- Fairs the gap behind a water monitor's flange, where it comes up through a robot's sloping deck.
- It sits on a removable 2 mm steel hatch and must lift away with it while the monitor stays bolted down.
- Datum: the monitor's vertical axis, at the top face of the flange that carries the monitor. That flange is 200 mm across. The monitor's own flange, just as wide, is bolted on it, and the screw heads reach 32 mm above the datum.
- The hatch's surface lies 27 mm below the datum at the axis and rises 5.6 degrees to the rear.
- Ahead of the axis a fixed fairing, 230 mm wide with its top level with the datum, ends at the axis.
- Only spray and knocks from hoses load it.
- Needed: 60 a year.

The monitor stands on the flange, so a full ring could not come off over it. The part rises 65 mm with the hatch, clear of the screw heads, and then draws back, so it may only reach round half of the flange. It begins 1 mm behind the axis, and a half-round cut of 103 mm radius clears the flange by 3 mm.

It is laser-cut from 2 mm S235 and folded on 2 mm inner radii. A flat top carries three flaps: two upright sides and a rear wall. The corners between the flaps stay open, so three straight bends form the whole piece without a press tool.

The lower edges follow the hatch's slope. The sides are about 25 mm high at the front, and the rear wall ends some 13 mm below the underside of the top. That wall leans out by 10 mm, so a hose dragged over it slides up. The piece is welded to the hatch and lifts with it.

CAD program (FreeCAD, mm):

```python
"""Plinth back. The z-axis is the monitor's axis, +y points to the rear, and the datum at the flange's top face lies at z = 620."""

import math
import FreeCAD as App
import Part
from FreeCAD import Vector

HULL_HALF = 275
HULL_REAR = 550
SKIN = 2
SKIN_R = 2
CROWN_HALF = 137
SHOULDER_DROP = 29
NOSE, CREST, TAIL = (-650, 560), (30, 627), (HULL_REAR + 1, 562)
PLINTH_HALF, PLINTH_TOP, PLINTH_RAKE = 113, 618, 10
DECK_GAP = 1
FLANGE_D = 200
SLEW_Y = -360
THROUGH = 1500


def both_sides(half):
    """An outline from its +x half."""
    return [*half, *[(-p[0], *p[1:]) for p in reversed(half)]]


def face(points):
    points = [Vector(*p) for p in points]
    return Part.Face(Part.makePolygon(points + points[:1]))


def deck_z(x, y):
    """The deck's underside."""
    end = NOSE if y < CREST[0] else TAIL
    return CREST[1] + (end[1] - CREST[1]) * (y - CREST[0]) / (end[0] - CREST[0]) - SHOULDER_DROP * max(abs(x) - CROWN_HALF, 0) / (HULL_HALF - CROWN_HALF)


sheets = 2

half, seam, end, foot = PLINTH_HALF, DECK_GAP, PLINTH_HALF, PLINTH_HALF + PLINTH_RAKE
low = {y: deck_z(0, SLEW_Y + y) + sheets * (SKIN + 0.02) for y in (seam, foot)}

# The rear wall's slope, and where the flat sheets give way to the bends
drop = PLINTH_TOP - low[foot]
angle = math.atan2(drop, PLINTH_RAKE)
setback = SKIN_R * math.tan(angle / 2)
flat_x, flat_y, flat_z = half - SKIN_R, end - setback, PLINTH_TOP - SKIN_R

top = Part.makeBox(2 * flat_x, flat_y - seam, SKIN, Vector(-flat_x, seam, PLINTH_TOP))

f = setback / math.hypot(PLINTH_RAKE, drop)
wall = face(both_sides([
    (half - 0.3 * f, end + PLINTH_RAKE * f, PLINTH_TOP - drop * f),
    (half - 0.3, foot, low[foot]),
])).extrude(Vector(0, math.sin(angle), math.cos(angle)) * SKIN)
wall_bend = face(both_sides([
    (flat_x, flat_y, PLINTH_TOP),
    (flat_x, flat_y, PLINTH_TOP + SKIN),
])).revolve(Vector(0, flat_y, flat_z), Vector(-1, 0, 0), math.degrees(angle))

sides = []
for way in (-1, 1):
    x = way * half
    sides.append(face([
        (x, seam, flat_z),
        (x, end + PLINTH_RAKE * SKIN_R / drop, flat_z),
        (x, foot, low[foot]),
        (x, seam, low[seam]),
    ]).extrude(Vector(way * SKIN, 0, 0)))
    x = way * flat_x
    sides.append(face([
        (x, seam, PLINTH_TOP),
        (x, flat_y, PLINTH_TOP),
        (x, flat_y, PLINTH_TOP + SKIN),
        (x, seam, PLINTH_TOP + SKIN),
    ]).revolve(Vector(x, 0, flat_z), Vector(0, way, 0), 90))

plinth = top.multiFuse([wall_bend, wall, *sides])
plinth = plinth.cut(Part.makeCylinder((FLANGE_D + 6) / 2, THROUGH))

result = plinth.removeSplitter()
Part.show(result)
```
